A mains cord rises into a heater's terminal box and must take a 60 N pull without loading the terminals. You design the bar that holds it, one per heater, 20,000 a year.

Datum: the flat tops of two 6.4 mm bosses, 17 mm apart, with the cord midway between them. The bar is drawn towards the bosses by two 3 x 10 screws for plastics. Behind the cord, 4.5 mm below the boss tops, stands the 1.4 mm edge of a fixed rib across the cord, level with the screws.

Most cords measure 7 to 9.4 mm, but some are as thin as 4 mm, and we don't want a second part for those. Room: 25.5 mm across the cord and 8 mm in front of the boss tops; the box's floor lies 5.2 mm below the screws. It sits in cool air inside a mains enclosure, so it must be flame-retardant.

One bar for 4 to 9.4 mm has to offer two gaps, so it works either way up. Flame-retardant PA6-GF30 moulds both faces in a two-plate tool.

The plate is 24.5 x 9 x 3, with 3.4 holes 17 apart. One face has a saddle of 5 mm radius. Its two end lands lie 1.5 deep, 6 mm from the rib. Between them the bed is 0.6 deeper, so the cord kinks over the rib instead of just being pressed. Thick cords hold the bar off the bosses, and the 10 mm screws allow for that.

The other face has a bridge 1.5 high and 9.6 wide, which enters between the bosses. It narrows the gap to 3 mm, and two 0.6 teeth, each a ridge across the cord, bring it to 2.4 for the thinnest cord. When the saddle is in use, the same bridge stiffens the plate behind it.

The model, in build123d:

```python
"""Cable clamp."""

from build123d import *

DRAFT = 1
BOSS_D = 6.4
SCREW_CLEAR = 3.4
ENTRY_D = 10
CLAMP_PITCH = 17
CLAMP_L, CLAMP_W, CLAMP_T, SADDLE, BITE = 24.5, 9, 3, 1.5, 0.6


def facing(y, z=0):
    """A plane that looks along the cord, to -Y."""
    return Plane((0, y, z), (1, 0, 0), (0, -1, 0))


def saddle():
    """The cord's bed in the clamp: two lands kink it over the base's rib."""
    with BuildPart() as bed:
        for depth, length in ((SADDLE, 2 * CLAMP_W), (SADDLE + BITE, CLAMP_W - 3)):
            with Locations(facing(0, depth - ENTRY_D / 2)):
                Cylinder(ENTRY_D / 2, length)
    return bed.part


bed, bridge = saddle(), CLAMP_PITCH - BOSS_D - 1
with BuildPart() as clamp:
    with BuildSketch():
        RectangleRounded(CLAMP_L, CLAMP_W, 3)
    extrude(amount=CLAMP_T, taper=DRAFT)
    with BuildSketch(Plane.XY.offset(CLAMP_T)):
        Rectangle(bridge, CLAMP_W - 0.4)
    extrude(amount=SADDLE, taper=10)
    with BuildSketch(Plane.XY.offset(CLAMP_T + SADDLE)), GridLocations(0, CLAMP_W - 3, 1, 2):  # teeth for thin cables
        Rectangle(bridge - 1, 1.6)
    extrude(amount=BITE, taper=30)
    add(bed, mode=Mode.SUBTRACT)
    with GridLocations(CLAMP_PITCH, 0, 2, 1):
        Hole(SCREW_CLEAR / 2)

result = clamp.part
```
